A worn lifting suit has a welded steel back frame. This part lies flat between the frame and the wearer's back, and carries a battery pack of about 5 kg and the harness. The frame itself carries the lifted load. Five are needed a year, for use in rain and dust.

Datum: the plate's centreline and the pack's mid-height, y up.

- Frame: two uprights, 25 mm wide, at x = ±125, ending at y = −73. M8 bolts at y = 3 and 175.
- Leg screws at x = ±125, y = −59 and −19, with heads 16 mm across and 7 mm high. These heads must bear on the steel uprights.
- Pack and harness: M5 screws at x = ±58, y = −140, −75 and 77. The pack is 212 × 370 mm.
- Room: 320 mm wide down to y = −73, narrowing to 240 mm at y = −200 for the wearer's hips; 420 mm high.
- Keep it light.

The plate has to spread the pull of six small screws and stay flat, but the steel behind it takes the heavy load. I rout it from 6 mm phenolic laminate, which doesn't rust and needs no tooling for five a year.

The outline is 296 × 390 mm. It stays full width down to the uprights' feet, then tapers to 212 mm, the width of the pack, to clear the hips. Corners are R20.

The M8 bolts get 9 mm holes and the M5 screws 5.5 mm. At the four leg screws I cut 18 mm holes, so that the 16 mm heads pass through and clamp on steel; laminate under them would creep and let the joint loosen. This leaves 14 mm to the plate's edge.

A 70 × 250 window in the middle saves about 0.15 kg. It keeps 20 mm of laminate beside the nearest M5 holes.

The model, in FreeCAD:

```python
"""Back plate."""

import FreeCAD as App
import Part
from FreeCAD import Vector

CLEAR = {3: 3.4, 4: 4.5, 5: 5.5, 6: 6.6, 8: 9}
BACK_T = 6
BACK_W = 296
BACK_Z = (950, 1340)
UPRIGHT_X = 125
UPRIGHT_FOOT = 1072
PELVIS_BOLTS, FRAME_BOLTS = (1086, 1126), (1148, 1320)
HEAD_HOLE = 18
HARNESS_X, HARNESS_SCREWS = 58, (1005, 1070, 1222)
CASE_W = 212
CASE_Z = 1145


def round_corners(plate, radius):
    corners = [e for e in plate.Edges if abs(e.BoundBox.ZLength - BACK_T) < 0.01]
    return plate.makeFillet(radius, corners)


def holes(spots, d, depth):
    """Plain holes from these mouths."""
    return [Part.makeCylinder(d / 2, depth, Vector(*spot)) for spot in spots]


low, high = (z - CASE_Z for z in BACK_Z)
waist, hip = CASE_W / 2, UPRIGHT_FOOT - CASE_Z
half = [(waist, low), (BACK_W / 2, hip), (BACK_W / 2, high)]
points = [Vector(x, y, 0) for x, y in half + [(-x, y) for x, y in half[::-1]]]
outline = Part.Face(Part.makePolygon(points + points[:1]))
plate = round_corners(outline.extrude(Vector(0, 0, BACK_T)), 20)
window = round_corners(Part.makeBox(70, 250, BACK_T, Vector(-35, 10 - 125, 0)), 20)

cuts = [window]
for heights, d in ((FRAME_BOLTS, CLEAR[8]), (PELVIS_BOLTS, HEAD_HOLE)):
    cuts += holes([(s * UPRIGHT_X, z - CASE_Z, 0) for s in (1, -1) for z in heights], d, BACK_T)
cuts += holes([(s * HARNESS_X, z - CASE_Z, 0) for s in (1, -1) for z in HARNESS_SCREWS], CLEAR[5], BACK_T)

result = plate.cut(cuts)
Part.show(result)
```
